The outer rotor of a small fan motor needs a part that closes the magnetic circuit behind its ring magnet and ties the magnet to the plastic hub.

On the rotor's axis, the magnet is 29 mm in outside diameter and runs from z = 13 to 29. It is glued in. Windings reach z = 29.2 inside it. The hub is moulded round the outside, within 17 mm radius and below z = 36, and its boss, 7 mm across, passes through the middle to grip the shaft. The plastic must not slip or pull off: the motor puts out at most 14 W at 13,000 rpm, which is 10 N·mm. Some air must get through to cool the windings. It can be damp in storage. Quantity: 200,000 a year.

A magnetic circuit calls for soft steel, and this quantity pays for a press tool. The yoke is a cup deep drawn from 0.8 mm DC01 and then zinc plated against rust.

Its bore is 29.1 mm, which leaves 0.05 mm all round for glue. The cup runs from z = 13, level with the magnet's lower end, to z = 34.4, so its floor clears the windings by 4.4 mm. The inner corner radius is 2.6 mm, just over three thicknesses, so that the sheet draws without tearing.

The floor has a 7 mm hole for the hub's boss and six 2.6 mm holes at 6 mm radius. Plastic can flow through some of them and lock there, and the rest let air pass. At 6 mm radius, 10 N·mm is only 1.7 N shared between the locked holes. The holes are pierced after drawing, so that they stay round and in place.

The part in CadQuery (millimetres):

```python
"""Yoke."""

import cadquery as cq

HUB_TOP = 36
HUB_WALL = 1.6
BLADES = 3
MAGNET_Z = 13
MAGNET_D = 29
GLUE = 0.05
YOKE_BORE, YOKE_T, YOKE_ROUND, YOKE_HOLE = MAGNET_D + 2 * GLUE, 0.8, 2.6, 7
STUD_R = 6
STUD_D = 2.6
YOKE_TOP = HUB_TOP - HUB_WALL

r, z = YOKE_BORE / 2, YOKE_TOP - YOKE_T

bore = (
    cq.Workplane("XY", origin=(0, 0, MAGNET_Z))
    .circle(r)
    .extrude(z - MAGNET_Z)
    .faces(">Z")
    .edges()
    .fillet(YOKE_ROUND)
)

result = (
    cq.Workplane("XY", origin=(0, 0, MAGNET_Z))
    .circle(r + YOKE_T)
    .extrude(YOKE_TOP - MAGNET_Z)
    .faces(">Z")
    .edges()
    .fillet(YOKE_ROUND + YOKE_T)
    .cut(bore)
    .faces(">Z")
    .workplane(origin=(0, 0, YOKE_TOP))
    .hole(YOKE_HOLE)
    .polarArray(STUD_R, 0, 360, 2 * BLADES)
    .hole(STUD_D)
)
```
